Once a changeover switch is fixed in its closed-topped case, a 10 mm² load cable carrying 50 A is bolted on from below with an M5 ring lug, and this part joins lug and switch. Measured from the centre, front face and floor of the switch's terminal, the mouth is 9 mm wide, 7 mm high and 13 mm deep, the switch's body reaches 31 mm below the floor, and the lug's hole lies 12.5 mm behind the face, with its seat facing down at 51 mm below the floor. An earthed steel wall stands 12.5 mm in front of the face and a conductor of another potential starts 13.7 mm to one side; live metal needs 5.5 mm of air to both, and the yearly number is 1,200.

The terminal opens toward a wall only 12.5 mm away, where a 10 mm² cable can't turn. A copper strip can: it leaves the mouth, drops in front of the switch and turns back under it to a pad for the lug. Its front face stands 6.25 mm out, so 6.25 mm of air remains to the wall.

The strip is 12 × 2.5 mm, laser cut, bent twice at an inside radius of 2.5 mm, and coated with epoxy from pin to pad. It keeps 7.7 mm from the conductor beside it. At the 5.5 mm hole, 6.5 × 2.5 = 16 mm² is left, or 3.1 A/mm² at 50 A.

The pin narrows to 8 mm to enter the 9 mm mouth. Over its 11.5 mm of length, that 1 mm of play still lets it swing by 5° when the lug's screw is tightened, and one edge of the strip then comes 0.5 mm nearer the wall. Even then 5.8 mm of air remains. With the upright 0.5 mm farther from the switch, a swing would leave only 5.3 mm, 0.2 mm too little. A swing also takes the link nearer the conductor beside it, but at least 6.4 mm of the 7.7 mm remains there. The pad lies 17.5 mm below the switch, which leaves room for the nut and the screw's end.

The part in CadQuery (millimetres):

```python
"""Load link. Leads the changeover switch's terminal down to a pad for the load cable."""

import cadquery as cq

DEVICE_Y = 128.5
DEVICE_L = 80
RAIL_Z = 457
MOUTH_Z = 26
LINK_T = 2.5
LINK_IN = 11.5
LINK_Z = RAIL_Z + MOUTH_Z
LOAD_LINK_W, LOAD_PIN, LOAD_LINK_REACH, LOAD_PAD_Y, LOAD_PAD_Z = 12, 8, 5, 156, 432
CLEAR = {3: 3.4, 4: 4.5, 5: 5.5, 6: 6.6}

LOAD_PAD = (LOAD_PAD_Y - DEVICE_Y - DEVICE_L / 2, LOAD_PAD_Z - LINK_Z + LINK_T / 2)

inside = LOAD_LINK_REACH - LINK_T / 2
outside = LOAD_LINK_REACH + LINK_T / 2
pad_bottom = LOAD_PAD[1] - LINK_T / 2
pad_top = LOAD_PAD[1] + LINK_T / 2
pad_end = LOAD_PAD[0] - 8

# Centres of the two bends, of radius LINK_T inside and 2 * LINK_T outside
bend_y = inside - LINK_T
upper_bend_z = -LINK_T
lower_bend_z = pad_top + LINK_T

# The folded strip
link = (
    cq.Workplane("YZ")
    .moveTo(0.5, 0)
    .lineTo(bend_y, 0)
    .tangentArcPoint((inside, upper_bend_z), relative=False)
    .lineTo(inside, lower_bend_z)
    .tangentArcPoint((bend_y, pad_top), relative=False)
    .lineTo(pad_end, pad_top)
    .lineTo(pad_end, pad_bottom)
    .lineTo(bend_y, pad_bottom)
    .tangentArcPoint((outside, lower_bend_z), relative=False)
    .lineTo(outside, upper_bend_z)
    .tangentArcPoint((bend_y, LINK_T), relative=False)
    .lineTo(0.5, LINK_T)
    .close()
    .extrude(LOAD_LINK_W / 2, both=True)
)

# The pin that enters the switch
pin = cq.Workplane("XY", origin=(0, (0.5 - LINK_IN) / 2, 0)).box(
    LOAD_PIN, LINK_IN + 0.5, LINK_T, centered=(True, True, False)
)

# The screw hole in the pad
hole = (
    cq.Workplane("XY", origin=(0, LOAD_PAD[0], pad_bottom))
    .circle(CLEAR[5] / 2)
    .extrude(LINK_T)
)

result = link.union(pin).cut(hole)
```
